On top of the robot's mast sits a small warning light, and this piece joins the two. The mast is a glass-fibre tube, 8 mm outside and 5 inside, with a 2.5 mm cable coming up its bore. Above it go an LED lamp, 14 mm across and 22 high, and round that an acrylic tube, 25 mm outside, 21 inside and 34 long. All share the mast's axis. The mast whips in wind and on kerbs, and gets knocked flat now and then, so keep the piece light and the joint firm. Rain must not run in from above. Yearly number: 100.

Weight at the tip of a whip is felt at its foot, so I print this in PA12 and let it taper. It starts at 11 mm round the mast and widens to 26 over 22 mm of height.

The mast goes 19 mm into an 8.2 mm socket and stops on a shoulder, which sets the height without a gauge and gives about 480 mm² of glue. From there a 5 mm bore carries the cable on to the lamp.

On top a 20.8 mm spigot, 4 mm high, centres the acrylic tube with 0.1 mm of glue all round, and the lamp stands on it. The 26 mm rim reaches 0.5 mm past the tube, so the tube's edge is covered from below.

The part in build123d (millimetres):

```python
"""Beacon base."""

import math
from build123d import *

GLUE = 0.1
MAST_D = 8
MAST_BORE = 5
MAST_FOOT = 93
MAST_L = 490
BEACON_Z = 564
BEACON_D = 26
BEACON_CONE = 30
BEACON_TUBE_D, BEACON_WALL = 25, 2
BEACON_SPIGOT = BEACON_TUBE_D - 2 * BEACON_WALL - 2 * GLUE


def outline(*points):
    """A face through the points. A third number rounds that corner; a negative one chamfers it."""
    corners = []
    for before, point, after in zip(points[-1:] + points[:-1], points, points[1:] + points[:1]):
        here, size = Vector(*point[:2]), point[2] if len(point) > 2 else 0
        back, on = ((Vector(*other[:2]) - here).normalized() for other in (before, after))
        half = math.radians(back.get_angle(on)) / 2
        run = size / math.tan(half) if size > 0 else -size
        middle = here + (back + on).normalized() * (size / math.sin(half) - size) if size > 0 else None
        corners.append((here + back * run, middle, here + on * run))
    edges = []
    for (start, middle, end), (following, _, _) in zip(corners, corners[1:] + corners[:1]):
        if (end - start).length > 1e-6:
            edges.append(Edge.make_line(start, end) if middle is None else Edge.make_three_point_arc(start, middle, end))
        if (following - end).length > 1e-6:
            edges.append(Edge.make_line(end, following))
    face = Face(Wire(edges))
    return face if face.normal_at().Z > 0 else -face


def half_section(*points):
    """The half section of a round piece, from (diameter, z) points."""
    return Plane.XZ * outline(*[(point[0] / 2, *point[1:]) for point in points])


seat = MAST_FOOT + MAST_L - BEACON_Z
with BuildPart() as base:
    revolve(half_section((MAST_D + 2 * GLUE, 0), (MAST_D + 3, 0), (BEACON_D, BEACON_CONE - 8), (BEACON_D, BEACON_CONE), (BEACON_SPIGOT, BEACON_CONE), (BEACON_SPIGOT, BEACON_CONE + 4),
                         (MAST_BORE, BEACON_CONE + 4), (MAST_BORE, seat), (MAST_D + 2 * GLUE, seat)), Axis.Z)

result = base.part
```
